A belt-driven vacuum pump stands on a welded base, and this is its cross member nearest the belts. It fits between two end members 655 mm apart. Take x from the left one, y from this member's front face toward the belts, z from the floor, all in mm.

Two pump bearers, 45 high, meet the front face at x 38 to 73 and 237 to 272. The motor's drive-end feet stand on top at z 45. Their M8 bolts have 8.4 square necks and sit at x 492 and 632, y 20. They must slide 45 left to fit the belts and 29 right to tension them, which takes one past the member's end. There the slot runs on into the top of the right end member, whose web has an opening for the bolt's head.

The belt guard has a tab on top, held by M6 bolts at x 297 and 393, y 22.5. The guard stands at y 61 and closes off the space behind, so nobody can hold a nut there.

At the motor's breakdown torque this pair of bolts holds 1,190 N toward the pump. We build 1,000 a year.

The member has to join the frame and let the motor slide. I saw it from 45 x 35 x 4 mm S235 channel, 655 mm long. The web faces forward, which gives the pump bearers a flat face to weld to. The flanges point toward the belts, so the motor's bolts go in from that side before the guard is on.

Two slots, 9 mm wide and 80 mm between the centres of their ends, give the travel asked for. The 8.4 mm square necks can't turn in them, so the nuts are tightened from above with one spanner. The right slot runs out through the member's end, because its bolt must pass that point.

The guard's two holes are tapped M6 in the 4 mm flange, as a nut below would be out of reach.

The direct stress along the member is low: where a slot cuts the flange, 1,190 N / 392 mm² is 3 MPa.

The part in CadQuery (millimetres):

```python
"""Rear rail."""

import cadquery as cq

RAIL_H, RAIL_W, RAIL_T = 45, 35, 4  # parallel flanges without root radii
FRAME_LEFT, FRAME_RIGHT, FRAME_DEPTH = -190, 535, 390
INNER_LEFT, INNER_RIGHT = FRAME_LEFT + RAIL_W, FRAME_RIGHT - RAIL_W
REAR_RAIL_Y = 257
SLOT_W, SLOT_IN, SLOT_OUT = 9, 48, 32
MOTOR_X = 407
MOTOR_Y = 333
MOTOR_A = 140
MOTOR_C = 56
GUARD_T = 1.5
GUARD_W = 72
TAB_XS = (130, 250)
TAB_W = 52
TAB_BOLT_IN = 12


def channel(length, side):
    """Channel along x, the back of its web on y = 0, its flanges toward side."""
    w, t = side * RAIL_W, side * RAIL_T
    section = [(0, 0), (w, 0), (w, RAIL_T), (t, RAIL_T), (t, RAIL_H - RAIL_T), (w, RAIL_H - RAIL_T), (w, RAIL_H), (0, RAIL_H)]
    return cq.Workplane("YZ").polyline(section).close().extrude(length)


SLOT_XS = [MOTOR_X + x + (SLOT_OUT - SLOT_IN) / 2 for x in (-MOTOR_A / 2, MOTOR_A / 2)]
REAR_RAIL_SLOTS = [(x - INNER_LEFT, MOTOR_Y - MOTOR_C - REAR_RAIL_Y) for x in SLOT_XS]

FRONT_Y = FRAME_DEPTH - GUARD_W + GUARD_T  # inner face of the belt guard's front panel
TAB_BOLTS = [(x, FRONT_Y - TAB_W + TAB_BOLT_IN) for x in (TAB_XS[0] + TAB_BOLT_IN, TAB_XS[1] - TAB_BOLT_IN)]

rail = (
    channel(INNER_RIGHT - INNER_LEFT, 1)
    .copyWorkplane(cq.Workplane("XY", origin=(0, 0, RAIL_H)))
    .pushPoints(REAR_RAIL_SLOTS)
    .slot2D(SLOT_IN + SLOT_OUT + SLOT_W, SLOT_W)
    .cutBlind(-RAIL_T)
    .copyWorkplane(cq.Workplane("XY", origin=(0, 0, RAIL_H)))
    .pushPoints([(x - INNER_LEFT, y - REAR_RAIL_Y) for x, y in TAB_BOLTS])
    .circle(6 / 2)
    .cutBlind(-RAIL_T)  # tapped: the guard covers the channel's open side
)

result = rail
```
